- Tops a moving column and hangs it from its ball screw.
- Datum: the profile's top face (x = 0, up), its back (z = 0) and its middle (y = 0). The profile is 175 x 120, with M6 threads at y ±78, z 10 and y ±80, z 109. Its cover has two at y ±41, z 112.5.
- Screw: 32 diameter, on y 0, z 76. Its bolted bearing is 68 x 28, starts at x 25, and has four M6 screws on a 53 circle.
- A belt-drive case sits at x 50, with M6 screws at y ±49, z 54 and 98. It centres on the bearing's outside.
- Cables rise out of the profile at z 16 to 38. Two leave toward -y; another and an air hose cross to y 60 and run back down the profile. A sensor lead comes in from -y and runs down at y 68.
- The bearing needs grease from the +y side.
- The screw pushes the bearing upward with up to 3,200 N.
- 80 a year; sizes in mm.

The load lifts the bearing off its seat, so its four screws carry it, 800 N each at the peak. The seat's floor is 25 thick, and M6 x 40 screws reach 12 into it, twice their diameter.

I mill the block from 6061-T6, 50 high with the profile's outline, and anodise it black. The 68 seat is bored 25 deep, so 3 of the bearing stand out and centre the drive case. Seat and case need no separate locating pins. Below it, a hole of 38 passes the 32 screw with 3 all round.

The cables turn in a pocket 22 wide and 38 deep, open toward -y. It ends 4 short of the bearing seat. Six M6 screws in counterbores grip 40 and tie the block to profile and cover.

A drilling from an M6 nipple thread on the +y side leads grease to the bearing, and meets it at y 34, z 76. With the bearing's four threads square to the block, a mounting screw at y 26.5, z 76 would stand right behind that point, and no grease inlet could pass through the ring there. So I turn the threads 45° about the screw's axis, to y ±18.7, z 57.3 and 94.7. The bearing goes in with its inlet, between two screws, facing the drilling.

The part in OpenSCAD (millimetres):

```openscad
// Head block.

$fn = 96;

GREASE_D = 4.2;  // the grease drilling's diameter, and the depth of the nipple's thread
NIPPLE_TAP = 8;
BLOCK_GRIP = 40;
Z_W = 175;
Z_H = 120;
Z_EDGE = 4;
Z_BLOCK_L = 50;
Z_PORTS = [for (s = [-1, 1], p = [[78, 10], [80, 109]]) [s * p[0], p[1]]];
COVER_PORTS = [[-41, 112.5], [41, 112.5]];
SCREW_Z = 76;
THRUST_D = 68;
THRUST_PCD = 53;
THRUST_X = 25;
THRUST_WAY = 38;
TURN_Y = 74;  // cable way in the head block
TURN_Z = [16, 38];
TURN_DEPTH = 38;
THRUST_NIPPLE = [36, Z_W / 2, SCREW_Z];
CASE_HOLES = [44, 98];
// M6 screws
SCREW_D = 6;
PITCH = 1;
TAP_DRILL = 5;
CLEAR = 6.6;
SINK = 11;
LEAD_IN = 0.5;
EPS = 0.01;

// Stands its children on the plane at x, with their x along y and their z along x.
module on_x(x) {
    translate([x, 0, 0]) rotate([90, 0, 90]) children();
}

// A rectangle between two pairs of coordinates.
module span(u, v, radius) {
    offset(r = radius) offset(delta = -radius)
        translate([u[0], v[0]]) square([u[1] - u[0], v[1] - v[0]]);
}

// A module's outline.
module bevelled(width, height, edge) {
    polygon([
        [width / 2 - edge, 0], [width / 2, edge],
        [width / 2, height - edge], [width / 2 - edge, height],
        [edge - width / 2, height], [-width / 2, height - edge],
        [-width / 2, edge], [edge - width / 2, 0]
    ]);
}

// A hole along -z in steps of [diameter, depth], with a lead-in chamfer and a drill's point if wanted.
module bore(steps, lead = 0, point = false) {
    last = steps[len(steps) - 1];
    tip = point ? last[0] / 2 * tan(20) : 0;
    rim = steps[0][0] / 2 + lead;
    rotate_extrude()
        polygon(concat(
            [[0, EPS], [rim, EPS]],
            lead > 0 ? [[rim, 0]] : [],
            [for (i = [0 : len(steps) - 1], end = [0, 1])
                [steps[i][0] / 2, -(end == 1 ? steps[i][1] : i == 0 ? lead : steps[i - 1][1])]],
            [[0, -last[1] - tip]]
        ));
}

module tapped(depth) {
    bore([[SCREW_D, depth], [TAP_DRILL, depth + ceil(3 * PITCH)]], point = true);
}

// A counterbored hole that leaves the grip under the screw's head.
module sunk(thickness, grip) {
    bore([[SINK, thickness - grip], [CLEAR, thickness + EPS]]);
}

module nipple_hole(depth) {
    bore([[SCREW_D, NIPPLE_TAP], [TAP_DRILL, NIPPLE_TAP + 3], [GREASE_D, depth]], point = true);
}

// The face on the profile is x = 0.
module column_block() {
    difference() {
        on_x(0) linear_extrude(Z_BLOCK_L) bevelled(Z_W, Z_H, Z_EDGE);
        on_x(Z_BLOCK_L)
            for (p = concat(Z_PORTS, COVER_PORTS))
                translate(p) sunk(Z_BLOCK_L, BLOCK_GRIP);
    }
}

difference() {
    column_block();

    on_x(Z_BLOCK_L) translate([0, SCREW_Z]) {
        bore([[THRUST_D, Z_BLOCK_L - THRUST_X], [THRUST_WAY, Z_BLOCK_L + EPS]], lead = LEAD_IN);
        for (y = [-1, 1], z = [-1, 1])
            translate([y * CASE_HOLES[1] / 2, z * CASE_HOLES[0] / 2]) tapped(17);
    }

    // the grease drilling meets the bearing between two screws
    on_x(THRUST_X) translate([0, SCREW_Z])
        for (a = [45 : 90 : 315])
            rotate(a) translate([THRUST_PCD / 2, 0]) tapped(14);

    on_x(-EPS) linear_extrude(TURN_DEPTH + EPS) span([-Z_W, TURN_Y], TURN_Z, 9);

    translate(THRUST_NIPPLE) rotate([-90, 0, 0]) nipple_hole(Z_W / 2);
}
```
